In an FC port two 2.5 mm ferrules meet inside a split ceramic sleeve, 3.2 outside and 11.4 long. We need the part that holds this sleeve, lets it float, and lines up the adapter with the bracket behind it.

Zero is the face where adapter and bracket meet; forward is positive, mm. The adapter has a 5.0 bore from 0 to 4.0, then 6.1 up to its rim at 7.7. The bracket has a 6.0 bore 1.1 deep, then 4.6 down to 6.4. The sleeve sits from about -5.6 to 5.8.

The adapter is taken off for cleaning, and sleeve and guide must come away with it. The load is the drag of a ferrule being pushed in or pulled out, a few newtons, thousands of times. Plugs arrive off-centre and need leading in. Quantity: 1,500 a year.

The sleeve has to be trapped at both ends yet free between them. I turn a tube with a 3.3 mm bore and a fixed lip in front, slip the sleeve in from behind and roll the thin tail inward. Between the lips there are 11.6 mm, so the sleeve has 0.2 mm of end play and 0.1 mm on diameter.

Nickel silver turns well, is ductile enough to roll, and resists tarnish without plating, which would upset the fits.

The press seat is 5.03 mm in the adapter's 5.0 mm bore. A 5.96 mm collar, 1 mm long, stops the press at the adapter's face and then centres the adapter in the bracket's 6 mm bore, with 0.04 mm of play. The tail is 4.4 mm in diameter and ends at -6.1, clear of the bracket.

In front, a funnel narrows from 3.6 to 2.7 mm and leads the plug's ferrule into the sleeve.

CAD program (CadQuery, mm):

```python
"""Sleeve guide. As set, its tail rolled in behind the split sleeve. It is pressed into the adapter, and its collar centres that on the bracket."""

import cadquery as cq

FC_L = 7.7
FC_DEPTH = 3.7
GUIDE_D, GUIDE_L, GUIDE_MOUTH, GUIDE_CONE, GUIDE_LIP = 4.4, 6.7, 2.7, 3.6, 0.7
GUIDE_SEAT, GUIDE_TIGHT, GUIDE_PLAY, SPIGOT_D, SPIGOT_L, GUIDE_TAIL = 5, 0.03, 0.04, 6, 1, 6.1
SLEEVE_BORE = 3.3
SLEEVE_SEAT = 5.6


def turned(*outline):
    """Revolves an outline of (diameter, z) about Z."""
    return (
        cq.Workplane("XZ")
        .polyline([(d / 2, z) for d, z in outline])
        .close()
        .revolve(360, (0, 0, 0), (0, 1, 0))
    )


def guide_body():
    """(diameter, z) from the tail's rim forward, through the funnel and back to the sleeve's bore."""
    shoulder, seat, spigot, funnel = FC_L - FC_DEPTH, GUIDE_SEAT + GUIDE_TIGHT, SPIGOT_D - GUIDE_PLAY, (GUIDE_CONE - GUIDE_MOUTH) / 2
    return [(GUIDE_D, -SLEEVE_SEAT), (GUIDE_D, -SPIGOT_L), (spigot, -SPIGOT_L), (spigot, 0), (seat, 0), (seat, shoulder - 0.4), (seat - 0.3, shoulder),
            (GUIDE_D, shoulder), (GUIDE_D, GUIDE_L - 0.2), (GUIDE_D - 0.4, GUIDE_L), (GUIDE_CONE, GUIDE_L), (GUIDE_MOUTH, GUIDE_L - funnel),
            (GUIDE_MOUTH, GUIDE_L - GUIDE_LIP), (SLEEVE_BORE, GUIDE_L - GUIDE_LIP)]


result = turned(*guide_body(), (SLEEVE_BORE, -SLEEVE_SEAT), (GUIDE_MOUTH, -SLEEVE_SEAT), (GUIDE_MOUTH, 0.2 - GUIDE_TAIL),
                (GUIDE_MOUTH + 0.4, -GUIDE_TAIL), (GUIDE_D - 0.6, -GUIDE_TAIL))
```
